The front half of a robot frame's middle channel is open below and at its end, and one part a frame, 200 a year, must close both against splashes and carry a converter and a fan panel. Taking x from the chassis's middle and z from the ground, the channel's mild-steel side walls have inner faces 146 mm apart, from which M8 clinch nuts stand 5.5 mm into the channel at z 269 and 302, a cross wall offers its edge at x 142 to 144, z 231, and the deck's seal comes down on z 345 around x 323. The 240 g converter has M4 screws at x 180, y ±43; the fan panel, 142 × 100 mm and centred at z 288, stands with its back at x 328 on 4 mm spacers and foam, held by M4 screws ±64 mm across and ±35 mm up, with an 80 mm square fan behind it and a 10 mm lead grommet 47.5 mm aside and 30 mm up.

Floor and end wall are one 2 mm sheet with a single fold, so the lower front edge, where water collects, has no seam. S235 welds to the side walls. The sheet is 145.8 mm wide and slides in between them from the front, its floor below their nuts, with 0.1 mm a side for the weld. From above it would land on the nuts, which leave only 135 mm.

The floor runs from x 142, resting on the cross wall's edge, to 324. There it turns up to z 345, under the deck's seal.

The end window is 110 × 84 mm. Its height leaves the fan 2 mm above and below, and its width lets the lead's grommet pass with 2.5 mm to spare. Round it stays a flat land for the panel's foam.

An M4 thread cut in 2 mm sheet would have fewer than three turns. All six screw places are therefore 5.4 mm holes for clinch nuts.

CAD program (CadQuery, mm):

```python
"""Spine floor."""

import cadquery as cq

CLINCH_HOLE = 5.4
DECK_Z = 349
SEAL_GAP = 4
FRAME_TOP = DECK_Z - SEAL_GAP
SKIRT_Z = 231
PORT_Z = 288
TUB_T = 2
TUB_X = 144
PLATE_T = 3
SPINE_Y = 76
FRAME_END = 324
WELD_GAP = 0.1
END_WINDOW = (110, 84)
PANEL_SCREWS = (128, 70)
CONVERTER_X = 180
CONVERTER_PITCH = 86

SPINE_IN = SPINE_Y - PLATE_T - WELD_GAP


def make_spine_floor():
    """Closes the spine below and at its end."""
    floor = (
        cq.Workplane("XZ")
        .moveTo(TUB_X - TUB_T, SKIRT_Z)
        .lineTo(FRAME_END - 2 * TUB_T, SKIRT_Z)
        .tangentArcPoint((2 * TUB_T, 2 * TUB_T))
        .lineTo(FRAME_END, FRAME_TOP)
        .lineTo(FRAME_END - TUB_T, FRAME_TOP)
        .lineTo(FRAME_END - TUB_T, SKIRT_Z + 2 * TUB_T)
        .tangentArcPoint((-TUB_T, -TUB_T))
        .lineTo(TUB_X - TUB_T, SKIRT_Z + TUB_T)
        .close()
        .extrude(SPINE_IN, both=True)
    )
    end = cq.Workplane("YZ", origin=(FRAME_END, 0, PORT_Z))
    window = end.rect(*END_WINDOW).extrude(-TUB_T).edges("|X").fillet(4)
    screws = end.rarray(*PANEL_SCREWS, 2, 2).circle(CLINCH_HOLE / 2).extrude(-TUB_T)
    converter = (
        cq.Workplane("XY")
        .pushPoints([(CONVERTER_X, s * CONVERTER_PITCH / 2) for s in (1, -1)])
        .circle(CLINCH_HOLE / 2)
        .extrude(DECK_Z)
    )
    return floor.cut(window).cut(screws).cut(converter)


result = make_spine_floor()
```
